An optical encoder needs its own small spindle. Measure from its drive end, in mm.

A plastic coupling drives it through a slot 4.97 ± 0.005 wide and 3 deep, 16 across; there must be no backlash. Two ball bearings, 12 x 21 x 5, sit at 3.5 to 8.5 and 10.5 to 15.5, with a loose spacer between them. A light spring pushes them towards the far end, where the spindle must stop the second inner ring without touching anything beyond 15 mm diameter on the bearing's face.

A glass code disc, bore 12 and 1 thick, lies with its near face at 17. It is shifted until its tracks run true, then glued. A disc magnet, 6 x 2, magnetised across, turns with the spindle and is read by a Hall chip on a board that starts at 21. Speed is up to 3,000 rpm, temperature up to 85 °C. Quantity: 3,000 a year.

Running true matters most, so bearing seat, shoulder and disc seat are all on one turned piece. It is stainless 303, which cuts cleanly, does not rust and does not short the magnet's field as ordinary steel would.

The seat is ground to 12.01 mm for a light press in both bearings. A 14.5 mm step stops the inner ring and stays clear of the seal; behind it the collar grows to 16 mm, to give the glass a wider face.

The disc's spigot is 11.7 mm, so the glass can be moved 0.15 mm either way before the glue sets. The end, at 20 mm, has a pocket 6.1 mm wide and 2 mm deep. The magnet lies flush in it, 1 mm from the board.

At the drive end, two milled and ground flats leave a tang 5 mm wide and 3 mm long. It is held within 0.005 mm, so it is always slightly tight in the slot.

The model, in build123d:

```python
"""Code hub. The encoder's own spindle: tang, bearing seat, collar for the disc, and a pocket for the turn counter's magnet.

z = 0 is the root of the tang, 3 mm from the drive end. The ..._AT values and CODE_HUB_END count from the motor's mounting face.
"""

from build123d import *

LEAD_IN = 0.5
REAR_W = 14
REAR_AT = 162.5
TAIL_AT = REAR_AT + REAR_W + LEAD_IN
COUPLING_L = 7
TANG_W = 5
TANG_H = 3
COUPLING_FLOAT = 0.5
COUPLING_AT = TAIL_AT + COUPLING_FLOAT
SPINDLE_D = 12
SPINDLE_BEARING_W = 5
SPINDLE_BEARINGS_AT = (185.5, 192.5)
ABUTMENT_D = 14.5
CODE_BORE = 12
CODE_AT = 199
CODE_HUB_D = 16
CENTRING_ROOM = 0.3  # the disc is pushed true to its tracks, within 0.003, while the hub turns in its bearings; then the glue is cured
TURN_MAGNET_D, TURN_MAGNET_T, CODE_HUB_END = 6, 2, 202
CODE_HUB_AT = COUPLING_AT + COUPLING_L + COUPLING_FLOAT
SPINDLE_SHOULDER_AT = SPINDLE_BEARINGS_AT[1] + SPINDLE_BEARING_W
HANGING = (Align.CENTER, Align.CENTER, Align.MAX)


def half_section(points):
    """The (diameter, z) outline of a turned shape, to be revolved about z."""
    with BuildSketch(Plane.XZ) as section:
        with BuildLine():
            Polyline([(d / 2, z) for d, z in points], close=True)
        make_face()
    return section.sketch


def circles(plane, points, d):
    with BuildSketch(plane) as sketch:
        with Locations(*points):
            Circle(d / 2)
    return sketch.sketch


HUB_SHOULDER, DISC_SEAT, HUB_END = [station - CODE_HUB_AT for station in (SPINDLE_SHOULDER_AT, CODE_AT, CODE_HUB_END)]
SPINDLE = [(SPINDLE_D - 0.6, -TANG_H), (SPINDLE_D + 0.01, 0.3 - TANG_H), (SPINDLE_D + 0.01, HUB_SHOULDER), (ABUTMENT_D, HUB_SHOULDER),
           (ABUTMENT_D, HUB_SHOULDER + 0.5), (CODE_HUB_D, HUB_SHOULDER + 0.5)]
DISC_SPIGOT = [(CODE_BORE - CENTRING_ROOM - 0.6, HUB_END), (CODE_BORE - CENTRING_ROOM, HUB_END - 0.3), (CODE_BORE - CENTRING_ROOM, DISC_SEAT), (CODE_HUB_D, DISC_SEAT)]
MAGNET_POCKET = TURN_MAGNET_D + 0.1

with BuildPart() as hub:
    revolve(half_section([(0, -TANG_H), *SPINDLE, *DISC_SPIGOT[::-1], (0, HUB_END)]), Axis.Z)
    extrude(circles(Plane.XY.offset(HUB_END), [(0, 0)], MAGNET_POCKET), amount=-TURN_MAGNET_T, mode=Mode.SUBTRACT)
    with GridLocations(TANG_W + SPINDLE_D, 0, 2, 1):
        Box(SPINDLE_D, 2 * SPINDLE_D, TANG_H, align=HANGING, mode=Mode.SUBTRACT)

result = hub.part
```
